Needed: the end fitting that joins a gooseneck to the plastic head of a lamp, 50,000 a year.

- Datum: the face that bears on the head's wall, z = 0, neck side positive.
- The wall is 2.5 mm thick with an 8.2 mm hole. On the neck side it has a hexagonal pocket, 13.15 mm across flats and 2.5 deep.
- Behind the wall come a 1.6 mm washer and an M8 x 1 nut, 3 mm high.
- The gooseneck is a wound steel tube, 11 mm across, with a plain end. It needs 12 mm of hold and must neither pull out nor turn.
- A 4 mm sheathed cable passes through.
- The user bends and twists the head by hand. The neck gives way at 0.8 N m, so that is the load.
- It is seen and touched beside the bright neck.

The pocket asks for a hexagon, so I start from 13 mm hexagon bar in S355 steel and leave the bar's own flats on the first 2.5 mm. They take the twist, and the nut only has to clamp. Everything else is turned, then chromed to match the neck.

On the neck side a round socket, 12.5 mm outside and 12 deep, takes the neck's 11 mm end. It is bored with 0.2 mm of play and a small lead-in, then crimped. Two facing dimples, 5 mm from the mouth, dent the neck and key it against pull and twist.

On the head side the M8 x 1 stud is 11 mm long, for a stack of 2.5 + 1.6 + 3 = 7.1 mm. Its relief, 6.7 mm across round a 5 mm bore, is the weakest section: 0.8 N m / 20 mm³ = 40 MPa. The bore is chamfered at both ends for the cable.

CAD program (FreeCAD, mm):

```python
"""Ferrule. Its hexagon sits in a pocket of the lower shell, so that the head can't turn on it."""

import math

import FreeCAD as App
import Part
from FreeCAD import Vector

THREAD_D = 8
THREAD_L = 11
WIRE_BORE = 5
RELIEF_D = 6.7
RELIEF_L = 2
BORE_MOUTH = 6
NECK_D, SLEEVE_D = 11, 12.5  # 2 mm stouter: the 230 g head needs 0.54 N m over the work and 0.79 held straight out, and a stock 9 mm neck holds 0.45
FERRULE_L = 22.5
DIMPLE_D = 3
DIMPLE_DEPTH = 0.5
DIMPLE_BACK = 5
FERRULE_TURN = -45  # its dimples
NECK_GRIP = 12
NECK_PLAY = 0.2
NECK_LEAD = 0.25
FLANGE_AF, FLANGE_T = 13, 2.5  # the ferrule's hexagon
POINT_SLOPE = 0.6  # of a 118 degree drill


def turned(*profile):
    """A solid of revolution about z, from (radius, z) corners."""
    points = [Vector(r, 0, z) for r, z in profile]
    face = Part.Face(Part.makePolygon(points + points[:1]))
    return face.revolve(Vector(0, 0, 0), Vector(0, 0, 1), 360)


def hexagon(af, height):
    """A hexagonal prism on z = 0, with flats across y."""
    r = af / 2 / math.cos(math.pi / 6)
    points = [Vector(r * math.cos(i * math.pi / 3), r * math.sin(i * math.pi / 3), 0) for i in range(6)]
    return Part.Face(Part.makePolygon(points + points[:1])).extrude(Vector(0, 0, height))


def stud(land=0):
    """The threaded end below a shoulder at z = 0, from the bore outward, with a plain land before the thread's relief."""
    tip = (WIRE_BORE / 2, (BORE_MOUTH - WIRE_BORE) / 2 - THREAD_L), (BORE_MOUTH / 2, -THREAD_L), (THREAD_D / 2 - 0.6, -THREAD_L), (THREAD_D / 2, 0.6 - THREAD_L)
    return *tip, (THREAD_D / 2, -land - RELIEF_L), (RELIEF_D / 2, -land - RELIEF_L), (RELIEF_D / 2, -land), (THREAD_D / 2, -land)


def dimples(d, z, turn):
    """Two punch marks, facing each other across a tube of diameter d."""
    mark = Part.makeCone(0.5, DIMPLE_D / 2, DIMPLE_DEPTH, Vector(d / 2 - DIMPLE_DEPTH, 0, z), Vector(1, 0, 0))
    return [mark.rotated(Vector(0, 0, 0), Vector(0, 0, 1), angle) for angle in (turn, turn + 180)]


def neck_seat(mouth, crimped):
    """The socket for the gooseneck, from its outside round to its floor. Crimping closes its play."""
    floor, play = mouth - NECK_GRIP, 0 if crimped else NECK_PLAY
    outside, inside = (SLEEVE_D + play) / 2, (NECK_D + play) / 2
    return ((SLEEVE_D + NECK_PLAY) / 2, floor - 2), (outside, floor), (outside, mouth), (inside + NECK_LEAD, mouth), (inside, mouth - NECK_LEAD), (inside, floor)


def crimp(socket, mouth, turn):
    """Punched in from outside, each dimple dents the neck and keys it against pull and twist."""
    return (
        socket
        .cut(dimples(SLEEVE_D, mouth - DIMPLE_BACK, turn))
        .fuse(dimples(NECK_D + 0.1, mouth - DIMPLE_BACK, turn))
        .removeSplitter()
    )


crimped = True

floor = FERRULE_L - NECK_GRIP
mouth = (BORE_MOUTH / 2, floor), (WIRE_BORE / 2, floor - (BORE_MOUTH - WIRE_BORE) / 2 * POINT_SLOPE)
ferrule = turned(
    *stud(), (FLANGE_AF, 0), (FLANGE_AF, FLANGE_T), ((SLEEVE_D + NECK_PLAY) / 2, FLANGE_T), *neck_seat(FERRULE_L, crimped), *mouth
).common(hexagon(FLANGE_AF, THREAD_L + FERRULE_L).translated(Vector(0, 0, -THREAD_L))).removeSplitter()

result = crimp(ferrule, FERRULE_L, FERRULE_TURN) if crimped else ferrule
Part.show(result)
```
